- Guards the thin video lead of a small tilting camera where it enters the tilt axis from outside. It turns with the camera.
- Datum: on the camera's flat front face, level with the tilt axis; x sideways, y up, z forward.
- Beside the strap the camera's round barrel, 19 mm across and centred on x = 6.8, stands 2.5 mm proud of that face. It reaches out to x = -2.7.
- Two holes for 1.4 mm screws at x = -4.2, y = ±2.4.
- The tilt axis runs along x at z = -10.
- Between camera and lead stands the yoke that carries the camera: outer face at x = -12, screw heads out to x = -12.9, its end rounded at 8 mm about the axis. The camera tilts through 110° and nothing may touch the yoke.
- The lead, 1 mm thick, lies on the yoke's outer face, out to about x = -13.6.
- Every gram on the camera has to be balanced.
- Needed: 30,000 a year.

The strap has to reach round the yoke from the camera's front to the axis, 10 mm further back, and weigh almost nothing. Stainless strip 0.4 mm thick does this with a single right-angle bend, so it is blanked and bent on one tool and needs no paint.

The foot, 3.3 x 8.6 mm, takes both screws in 1.5 mm holes, and two screws keep it from twisting. From there a 3.4 mm wide limb goes sideways past the yoke. It passes 10 mm in front of the axis, where the yoke's rounded end reaches only 8, so 2 mm stays free at every tilt.

The camera's barrel sets the foot's width. A foot of 3.6 mm, with its inner edge at x = -2.6, would run 0.1 mm into the barrel, and the holes give the screws only 0.05 mm of play. So that edge lies at x = -2.9, where it clears the barrel by 0.2 mm and keeps 0.55 mm of metal beside the holes.

After the bend, of 0.6 mm inside radius, the limb runs back and widens into a round cap of 15.5 mm, centred on the axis. Being round and centred, the cap covers the same area however the camera points. Its inner face is at x = -13.9: 1 mm outside the screw heads and about 0.3 mm outside the lead.

CAD program (OpenSCAD, mm):

```openscad
// Cable strap. Turns with the camera; its round cap covers the video lead where that enters the tilt axis. z = 0 lies on the camera.

$fn = 96;

SIDES = [1, -1];  // upper and lower screw
GIMBAL_Y = -54;
STRAP_Y = -64;
STRAP_T = 0.4;
STRAP_W = 3.4;
STRAP_X = -13.9;
CAP_D = 15.5;
STRAP_SCREW_X = -4.2;
STRAP_SCREW_PITCH = 4.8;
STRAP_HOLE_D = 1.5;
STRAP_R = 0.6;

reach = GIMBAL_Y - STRAP_Y;

function arc(centre, r, from, to, steps = 24) =
    [for (k = [0:steps]) let (a = from + (to - from) * k / steps) centre + r * [cos(a), sin(a)]];

module oblong(u0, u1, v0, v1, radius) {
    translate([u0 + radius, v0 + radius])
        offset(r = radius)
            square([u1 - u0 - 2 * radius, v1 - v0 - 2 * radius]);
}

// Its inner edge stays 0.2 clear of the camera's barrel.
module strap_foot() {
    linear_extrude(STRAP_T)
        oblong(STRAP_SCREW_X - 2, STRAP_SCREW_X + 1.3,
               -STRAP_SCREW_PITCH / 2 - 1.9, STRAP_SCREW_PITCH / 2 + 1.9, 1.2);
}

module bend() {
    centre = [STRAP_X + STRAP_R, -STRAP_R];
    rotate([90, 0, 0])
        linear_extrude(STRAP_W, center = true)
            polygon(concat(
                [[STRAP_SCREW_X, 0]],
                arc(centre, STRAP_R, 90, 180),
                [[STRAP_X, -reach], [STRAP_X - STRAP_T, -reach]],
                arc(centre, STRAP_R + STRAP_T, 180, 90),
                [[STRAP_SCREW_X, STRAP_T]]
            ));
}

module cap() {
    translate([STRAP_X, 0, -reach])
        rotate([0, -90, 0])
            cylinder(d = CAP_D, h = STRAP_T);
}

difference() {
    union() {
        strap_foot();
        bend();
        cap();
    }
    for (s = SIDES)
        translate([STRAP_SCREW_X, s * STRAP_SCREW_PITCH / 2, -1])
            cylinder(d = STRAP_HOLE_D, h = 2);
}
```
